In the last joint of a robot wrist, this part holds a frameless motor's stator, the rotor's rear bearing and a brake on one axis, and leads their heat forward; the rotor runs with 0.6 mm of air, and the reaction torque peaks at 1.4 N m. From its front face, which an end shield enters by a 50.05 mm spigot 2 mm long and which twelve M3 screws on a 62 mm circle from 15° clamp inside a 73 mm bore, the 50 mm stator core lies at 10.3 to 28.3 mm with windings 4 mm longer at each end, and three 1.4 mm leads leave the rear winding at 0°. The 32 x 4 mm bearing starts at 33.3 mm with a 1.5 mm wave spring behind it, the rotor's 25 mm shaft runs on through the rear wall to the brake, and the 52 mm brake seats at 40.8 mm with three M3 screws on a 42 mm circle from 0° and a 3 mm dowel standing 4 mm proud at 180°; a cooling cup of 55.6 mm bore, which brings in the drive board's heat, slides over the rear and takes two radial M2.5 screws at 37.3 mm and ±90°. Yearly need: 300.

An air gap of 0.6 mm leaves little for misalignment, so the stator bore and the bearing seat are turned in one chucking. Aluminium 6061 carries the heat forward to a flange 3 mm thick and 72.6 mm across.

The stator is bonded into a 50.06 mm bore and stops on a shoulder 28.3 mm deep. The wall round it is 2.7 mm, which gives the 55.4 mm outside that the cooling cup needs. An 8 mm side hole lets the three leads out beside the winding.

The rear wall is 7.5 mm thick. It holds the bearing and its spring in a pocket 5.5 mm deep, and gives thread to the brake's three M3 screws and the cup's two M2.5 screws. A recess 1.5 mm deep centres the brake. The brake's dowel enters a radial slot, 4.5 mm long and 3.04 mm wide, so it fixes only the angle and does not fight the recess.

The model, in build123d:

```python
"""Motor housing 20. z is the joint's axis, 0 at the joint's seam: the front face lies at z = -49, and depths from it run toward -z."""

import math
from types import SimpleNamespace
from build123d import *

SEAM_GAP = 1
BOND = 0.03
CENTRING = 0.005
GLAND_W = 2.2
FACE_RING = 1
FRICTION_FOIL = 0.2
LEAD_IN = 0.5
PITCH = {2.5: 0.45, 3: 0.5, 4: 0.7, 5: 0.8, 6: 1, 8: 1.25, 12: 1.75}
CLEAR = {2.5: 2.9, 3: 3.4, 4: 4.5, 5: 5.5, 6: 6.6, 8: 9, 12: 13.5}
HEAD = {2.5: 4.5, 3: 5.5, 4: 7, 5: 8.5, 6: 10, 8: 13, 12: 18}  # ISO 4762
SUNK_HEAD = 2.24  # ISO 10642, times the thread
SUNK_BELOW = 0.6  # a countersunk head under a round face
LENGTHS = (5, 6, 8, 10, 12, 16, 20, 25, 30, 35, 40, 45, 50)
BAND_T = 2
FLANGE_R = 44
BOARD_T, SPACER_H = 1.6, 3
PLUGS = {"in": "J1", "out": "J2", "motor": "J3", "brake": "J4", "encoder": "J5", "torque": "J6", "aux": "J7", "wrist": "J8"}
PLUG_PLACES = {"large": dict(zip(PLUGS, [(35, 100), (35, -100), (38, 0), (40, 38), (40, -38), (41, 152), (41, -152), (23, -139)])),  # radius, angle
               "small": dict(zip(PLUGS, [(24, 110), (24, -110), (26, 0), (26, 38), (26, -151), (26, 151), (15, -136)]))}
FUSE_PLACE = (18, -149)
HEXAGON_STANDOFF_MALE_M = 3  # both threads, major diameter
HEXAGON_STANDOFF_MALE_STUD = 6  # stud length


def circle(radius, count, z, start=0, down=False):
    return [Rot(0, 0, start + k * 360 / count) * Location((radius, 0, z), (180 * down, 0, 0)) for k in range(count)]


def around(radius, count, z):
    return [Rot(0, 0, (k + 0.5) * 360 / count) * Location((radius, 0, z), (0, 90, 0)) for k in range(count)]


def plain(places, d, depth, through=True, bore=None, sink=None, ream=False):
    """bore: diameter and depth of a counterbore; sink: diameter of a countersink."""
    return SimpleNamespace(places=places, d=d, depth=depth, through=through, bore=bore, sink=sink, ream=ream, pitch=None)


def tapped(places, m, depth, through=False, pitch=None):
    """depth: of the wall, or in a blind hole how far the screw goes in."""
    holes = plain(places, m, depth if through else math.ceil(2 * depth + 3 * PITCH[m]) / 2, through)
    holes.pitch = pitch or PITCH[m]
    return holes


def sunk(places, m, depth):
    return plain(places, CLEAR[m], depth, sink=SUNK_HEAD * m + 2 * SUNK_BELOW)


def dowelled(places, d, length, through=None):
    """The reamed holes on the two sides of a dowelled face. through: the wall, if the second hole passes it."""
    return (plain(places, d, length / 2, False, ream=True),
            plain([at * Rot(180, 0, 0) for at in places], d + 0.02, through or length / 2 + 0.5, bool(through), ream=True))


def screw_for(grip, m, hold=1.5):
    return min(length for length in LENGTHS if length >= grip + hold * m)


class Drive(SimpleNamespace):
    """The sizes of one cartridge, and the levels and hole patterns that follow from them."""

    def __init__(j, **sizes):
        super().__init__(**sizes)
        j.race_in, j.race_out, j.race_w = j.roller[0] / 2, j.roller[1] / 2, j.roller[2]
        j.shaft_r, j.ball_r, j.ball_w = j.ball[0] / 2, j.ball[1] / 2, j.ball[2]
        j.rim_top = SEAM_GAP + j.spigot_h
        j.race_low = -j.lip - j.race_w
        j.sensor_top = -j.lip - PILOT
        j.case_low = j.race_low - PILOT
        j.seat = j.case_low - j.bolt_m - 2
        j.hub_face = j.race_low - COLLAR - 1
        j.cup_face = j.hub_face - FRICTION_FOIL
        j.spline_top = j.cup_face - j.cup_h
        j.spline_low = j.spline_top - j.spline_w
        j.shield_low = j.spline_low - j.shield_t
        j.front_ball = j.spline_low - SHAFT_SEAL_W - 2
        j.boss_low = j.front_ball - j.ball_w - RING_GROOVE - RING_EDGE
        j.drum_top = j.boss_low - 0.5
        j.stack_top = j.drum_top - 1 + sizes.get("nested", 0)  # a wide rotor reaches over the end shield's boss
        j.stack_low = j.stack_top - j.stack
        j.rear_ball = j.stack_low - j.winding - 1
        j.motor_low = j.rear_ball - j.ball_w - SPRING_H - 2
        j.lead_z = j.rear_ball + j.lead_d / 2
        j.brake_low = j.motor_low - j.brake_h
        j.code_top, j.shaft_low = j.brake_low - 0.5, j.brake_low - 3
        j.hub_low, j.reader_low = j.motor_low - HUB_GAP - HUB_LENGTH, j.brake_low - READER_H
        j.sink_top, j.sink_low = j.rear_ball - 0.5, j.reader_low - SINK_GAP - j.sink_t
        j.sink_r, j.sink_room = j.motor_r + SINK_SKIRT, max(j.brake_r + SINK_GAP, j.motor_r - 1.5)
        j.board_z = j.sink_low - SPACER_H
        j.dish_r = j.spigot_r - j.rim_w
        j.web = j.sensor_top - GAUGE_ROOM
        j.tube_top, j.tube_low, j.tube_bore = j.sensor_top + 5, j.sink_low - 1, j.tube_r - j.tube_wall
        j.band_r = sizes.get("band_r", j.skin_r - BAND_T)
        j.cam_r, j.hub_seat, j.code_seat = j.circlip.d / 2, j.shaft_r - 0.5, j.shaft_r - 2
        j.shaft_top = j.spline_top + j.circlip.slot + j.circlip.edge
        j.tube_seal_z = j.shaft_top + 0.5
        j.tooth_tip = j.tooth_root + j.tooth_h
        j.spoke_groove = (j.hub_r - 0.1, j.rim_r + 0.1)
        j.motor = sizes.get("motor", j.size)

        # Grooves: the radius of the floor, the low and the high flank
        j.shaft_grooves = [(j.circlip.groove / 2, j.spline_top, j.spline_top + j.circlip.slot), (j.shaft_r - RING_DEPTH, j.front_ball, j.front_ball + RING_GROOVE)]
        j.hub_grooves = [(j.hub_seat - RING_DEPTH, j.hub_low - RING_GROOVE, j.hub_low)]
        j.shield_grooves = [(j.ball_r + RING_DEPTH, j.front_ball - j.ball_w - RING_GROOVE, j.front_ball - j.ball_w)]

        bolt_head, brake_head, rear_wall = j.bolt_m + 0.5, j.small_m + 0.5, j.rear_ball - j.motor_low
        gear_grip, reader_grip, reader_top = j.spline_w + 2 * j.shield_t, READER_H + REAR_PILOT - j.post_m - 0.5, j.brake_low + REAR_PILOT
        j.bolt_length = screw_for(-j.seat - bolt_head, j.bolt_m)
        j.case_length = max(length for length in LENGTHS if length <= -j.seat - brake_head - 0.5)
        j.spline_length = screw_for(gear_grip, j.gear_m)
        j.flange_length = screw_for(j.floor - j.sensor_top, j.bolt_m, 1.2)
        j.cup_length = sizes.get("cup_length", screw_for(j.boss_t + FRICTION_FOIL, j.gear_m, 1.25))
        j.brake_length = screw_for(j.brake_h - REAR_PILOT - brake_head, j.small_m)
        j.reader_length = screw_for(reader_grip, j.post_m)
        j.post_length, j.guard_length = (screw_for(BOARD_T + more, j.post_m) for more in (0, GUARD_T))

        bolts = lambda z: circle(j.bolt_r, j.bolts, z, 180 / j.bolts)
        keepers = lambda z: circle(j.bolt_r, 4, z)
        spline = lambda z: circle(j.spline_bolt_r, SPLINE_SCREWS, z, 180 / SPLINE_SCREWS, True)
        cup = lambda z: circle(j.boss_bolt_r, CUP_SCREWS, z, 180 / CUP_SCREWS, True)
        flange = lambda z: circle(j.flange_bolt_r, j.flange_screws, z, 180 / j.flange_screws)
        brake = lambda z: circle(j.brake_bolt_r, 3, z, 0, True)
        reader = lambda z: circle(j.reader_bolt_r, 3, z, 80, True)
        j.link_threads = tapped(bolts(j.seat), j.bolt_m, j.bolt_length + j.seat + bolt_head)
        j.case_bolts = plain(bolts(0), CLEAR[j.bolt_m], -j.case_low, bore=(HEAD[j.bolt_m] + 0.5, bolt_head))
        j.case_keepers = plain(keepers(0), CLEAR[j.small_m], -j.case_low, bore=(HEAD[j.small_m] + 0.5, -j.seat - j.case_length - 0.5))
        j.gear_bolts = plain(bolts(j.case_low), CLEAR[j.bolt_m], j.case_low - j.seat)
        j.gear_keepers = tapped(keepers(j.case_low), j.small_m, j.case_low - j.seat, True)
        j.gear_threads = tapped(spline(j.spline_top), j.gear_m, j.spline_length - gear_grip)
        j.spline_holes = plain(spline(j.spline_low), CLEAR[j.gear_m], j.spline_w)
        j.shield_holes = plain(spline(j.shield_low), CLEAR[j.gear_m], j.shield_t)
        j.motor_holes = plain(circle(j.spline_bolt_r, SPLINE_SCREWS, j.shield_low, 180 / SPLINE_SCREWS), CLEAR[j.gear_m], j.shield_t)
        j.motor_threads = tapped(brake(j.motor_low), j.small_m, rear_wall, True)
        j.motor_lead = plain([Location((j.motor_r, 0, j.lead_z), (0, 90, 0))], j.lead_d, j.motor_r - j.stator_r + j.stator_rim + 0.5)
        j.cup_holes = plain(cup(j.cup_face - j.boss_t), CLEAR[j.gear_m], j.boss_t)
        j.hub_threads = tapped(cup(j.hub_face), j.gear_m, j.web - j.hub_face, True)
        j.rim_threads = tapped(flange(j.sensor_top), j.bolt_m, j.flange_length - j.floor + j.sensor_top)
        j.flange_holes = plain(flange(j.floor), CLEAR[j.bolt_m], j.floor - j.sensor_top)
        j.gauge_lead = plain(circle(j.hub_r - 1.5, 1, j.floor, 90), GAUGE_LEAD_D, j.floor - j.sensor_top)
        j.post_thread = tapped(circle(j.tube_r + 7.5, 1, j.floor, -j.tie_turn), HEXAGON_STANDOFF_MALE_M, HEXAGON_STANDOFF_MALE_STUD)
        j.flange_pin = plain(circle((j.dish_r + FACE_RING + GLAND_W + j.spigot_r) / 2, 1, j.rim_top, 180 + 108 / j.bolts), j.pin_d, PIN_LENGTH / 2, False, ream=True)
        joint_depth = (j.rim_w + 0.3, True) if j.floor < j.spigot_h / 2 else (j.joint_length + SUNK_BELOW + j.spigot_r - j.band_r, False)
        j.joint_threads = tapped(around(j.spigot_r, j.bolts, j.rim_top - j.spigot_h / 2), j.joint_m, *joint_depth)  # one between each two notches
        j.joint_holes = sunk(around(j.band_r, j.bolts, j.rim_top - j.spigot_h / 2), j.joint_m, j.band_r - j.spigot_r + 0.3)
        j.link_pin = plain([at * Rot(180, 0, 0) for at in j.flange_pin.places], j.pin_d + 0.1, PIN_LENGTH / 2 + 0.5, False)
        j.brake_holes = plain(brake(reader_top), CLEAR[j.small_m], j.brake_h - REAR_PILOT, bore=(HEAD[j.small_m] + 0.5, brake_head))
        j.brake_threads = tapped(reader(reader_top), j.post_m, j.reader_length - reader_grip)
        j.reader_holes = plain(reader(j.reader_low), CLEAR[j.post_m], READER_H + REAR_PILOT, bore=(HEAD[j.post_m] + 0.5, j.post_m + 0.5))
        j.board_threads = tapped(circle(j.post_r, 3, j.board_z, 180, True), j.post_m, SPACER_H + j.sink_t, True)
        skirt = lambda r: around(r, 2, (j.sink_top + j.motor_low) / 2)
        j.sink_holes = plain(skirt(j.sink_r), CLEAR[j.post_m], SINK_SKIRT + 0.3, bore=(HEAD[j.post_m] + 0.5, SINK_SPOT))
        j.sink_threads = tapped(skirt(j.motor_r), j.post_m, SINK_SCREW_LENGTH + SINK_SPOT - SINK_SKIRT)

        # Notches, open to the outside: their angles, the radius that they reach in to, and their width
        j.bolt_notches = ([k * 360 / j.bolts for k in range(j.bolts)], j.bolt_r - HEAD[j.bolt_m] / 2 - 0.5, HEAD[j.bolt_m] + 1)
        j.lead_notches = ([-PLUG_PLACES[j.family][name][1] for name in ("brake", "encoder")], min(j.board_r, j.sink_room - 2), SINK_WINDOW)
        j.window_top = j.brake_low + SINK_WINDOW / 2
        j.fuse_pockets = circle(FUSE_PLACE[0], 1, j.sink_low, -FUSE_PLACE[1], True) if "wrist" in PLUG_PLACES[j.family] else []

        # Dowels: the holes that they are pressed into, and those that slide over them
        j.seat_pin, j.gear_pin = dowelled(circle(j.bolt_r, 1, j.seat, -360 / j.bolts), j.pin_d, PIN_LENGTH, j.case_low - j.seat)
        j.rim_pins, j.drive_pins = dowelled([circle(j.flange_bolt_r, 1, j.sensor_top, turn)[0] for turn in (90, 270 + 360 / j.flange_screws)], j.pin_d, PIN_LENGTH)
        j.brake_pin = plain(circle(j.brake_bolt_r, 1, j.motor_low, 180), REAR_PIN_D, REAR_PIN_LENGTH / 2, False, ream=True)
        j.magnet_pin, j.reader_pin = dowelled(circle(j.reader_bolt_r, 1, reader_top, 150, True), REAR_PIN_D, REAR_PIN_LENGTH)


PILOT, COLLAR, SPRING_H, SHAFT_SEAL_W, READER_H, GAUGE_ROOM, GAUGE_LEAD_D, PIN_LENGTH = 2, 3, 1.5, 4, 9.5, 1.5, 5, 10
REAR_PILOT, REAR_PIN_D, REAR_PIN_LENGTH = 1.5, 3, 8  # motor to brake, and brake to encoder reader
PIN_SLOT_L, PIN_SLOT_W, PIN_SLOT_DEPTH = 4.5, 3.04, 4.5  # radial, so that the brake's dowel only clocks it and its pilot alone centres it
HUB_GAP = 1
HUB_LENGTH = 10
SINK_SKIRT, SINK_GAP, SINK_SPOT, SINK_SCREW_LENGTH, SINK_WINDOW = 2.5, 1, 0.4, 8, 14  # a heat sink; an encoder plug passes its windows
GUARD_T = 2
SPLINE_SCREWS = 12
CUP_SCREWS = 8
RING_GROOVE = 0.8
RING_DEPTH = 0.5
RING_EDGE = 1
CIRCLIP_22 = SimpleNamespace(d=22, t=1.2, groove=21, slot=1.3, edge=1.7, lug=4.2, lug_w=4, back=2.8, hole=2, gap=3.6, grams=1.5)  # DIN 471
SMALL = dict(family="small", metal=("aluminium 7075-T6", "aluminium"), ball=(25, 32, 4), ball_name="6705", ball_grams=8, circlip=CIRCLIP_22, encoder_grams=(22, 16, 29),
             steady=(20, 27, 4), steady_name="6704", steady_grams=6, tube_seal_r=16, tube_collar_r=10, tooth_root=13.5, tooth_h=1, hub_grams=14,
             shaft_seal_r=16, shaft_bore=9, tube_r=8.5, tube_wall=1, lip=5, small_m=3, brake_h=14, ring_r=20, reader_r=26.5, reader_bolt_r=23.2,
             sink_t=2.5, post_r=22.5, post_m=2.5, board_r=31, tie_turn=22, tie_h=7, bundle_r=2.8)
SIZE_20 = Drive(**SMALL, size=20, ratio=100, gear_nm=64, rated=40, peak=107, skin_r=47, band_r=FLANGE_R - 0.5, case_r=44, bolt_r=40, bolt_m=3, bolts=8, gear_r=36.5,
                roller=(50, 66, 8), neck_r=27.5, seal_r=31, spigot_r=40, spigot_h=13, rim_w=8, floor=5, joint_m=3, joint_length=8, pin_d=3,
                flange_bolt_r=22, flange_screws=12, hub_r=15.5, rim_r=19.3, spoke_w=6, spoke_t=2.4, spoke_fillet=1, window_corner=1.7,
                spline_r=35, spline_w=7.5, spline_bolt_r=31, gear_m=3, cup_h=21.3, pitch_r=25.4, boss_r=16.5, boss_bore=10, boss_bolt_r=13, boss_t=4, shield_t=3,
                stator_r=25, stack=18, gap_r=19, rotor_bore=15, winding=4, stator_rim=1.5, slots=18, poles=20, motor_r=27.7, lead_d=8,
                brake_r=26, brake_bolt_r=21, motor_nm=0.55, motor_amps=5, motor_rpm=3000, motor_grams=(130, 55), brake_nm=0.6,
                grams=dict(spline=130, cup=55, cam=70, race=80, brake=150))


def profile(*points):
    """A half section through (radius, z); a third number chamfers that corner, or rounds it if "round" follows."""
    corners = []
    for before, point, after in zip(points[-1:] + points[:-1], points, points[1:] + points[:1]):
        at = Vector(*point[:2])
        corners += [at + (Vector(*other[:2]) - at).normalized() * point[2] for other in (before, after)] if len(point) == 3 else [at]
    with BuildSketch(Plane.XZ) as sketch:
        with BuildLine():
            Polyline(*corners, close=True)
        make_face()
        for r, z, radius, _ in (point for point in points if "round" in point):
            fillet(sketch.vertices().sort_by_distance((r, z))[0], radius)
    return sketch.sketch


def turned(sketch, at=Location()):
    with BuildPart() as body:
        revolve(sketch, Axis.Z)
    return at * body.part


def drill(*patterns, frame=Location()):
    """Cuts hole patterns in the part being built. A blind thread is drilled three pitches deeper than it is tapped."""
    for holes in patterns:
        r = holes.d / 2
        if holes.sink:
            mouth = [(0, 4), (holes.sink / 2 + 4, 4), (r, r - holes.sink / 2)]
        elif holes.bore:
            mouth = [(0, 0), (holes.bore[0] / 2, 0), (holes.bore[0] / 2, -holes.bore[1]), (r, -holes.bore[1])]
        else:
            mouth = [(0, 0), (r, 0)]
        end = [(r, -holes.depth)]
        if holes.pitch and not holes.through:
            end += [(r - holes.pitch / 2, -holes.depth), (r - holes.pitch / 2, -holes.depth - 3 * holes.pitch)]
        elif holes.ream:
            end += [(r - 0.1, -holes.depth), (r - 0.1, -holes.depth - 1)]
        tool = turned(profile(*mouth, *end, (0, end[-1][1])))
        add([frame * at * tool for at in holes.places], mode=Mode.SUBTRACT)


def pin_slot(j):
    with BuildSketch(j.brake_pin.places[0]) as slot:
        SlotOverall(PIN_SLOT_L, PIN_SLOT_W)
    return slot.sketch


j = SIZE_20

bore, room, flange, pocket = j.stator_r + BOND, j.stator_r - j.stator_rim, j.shield_low - j.shield_t, j.rear_ball - j.ball_w - SPRING_H
recess, end = j.brake_r + CENTRING, j.motor_low - REAR_PILOT
with BuildPart() as case:
    revolve(profile((bore, j.shield_low, LEAD_IN), (j.gear_r - 0.2, j.shield_low), (j.gear_r - 0.2, flange, LEAD_IN), (j.motor_r, flange), (j.motor_r, end, 0.3),
                    (recess, end, 0.3), (recess, j.motor_low), (j.shaft_r + 1, j.motor_low), (j.shaft_r + 1, pocket), (j.ball_r, pocket), (j.ball_r, j.rear_ball, 0.3),
                    (room, j.rear_ball), (room, j.stack_low), (bore, j.stack_low)), Axis.Z)
    extrude(pin_slot(j), PIN_SLOT_DEPTH, mode=Mode.SUBTRACT)
    drill(j.motor_holes, j.motor_threads, j.motor_lead, j.sink_threads)

result = case.part
```
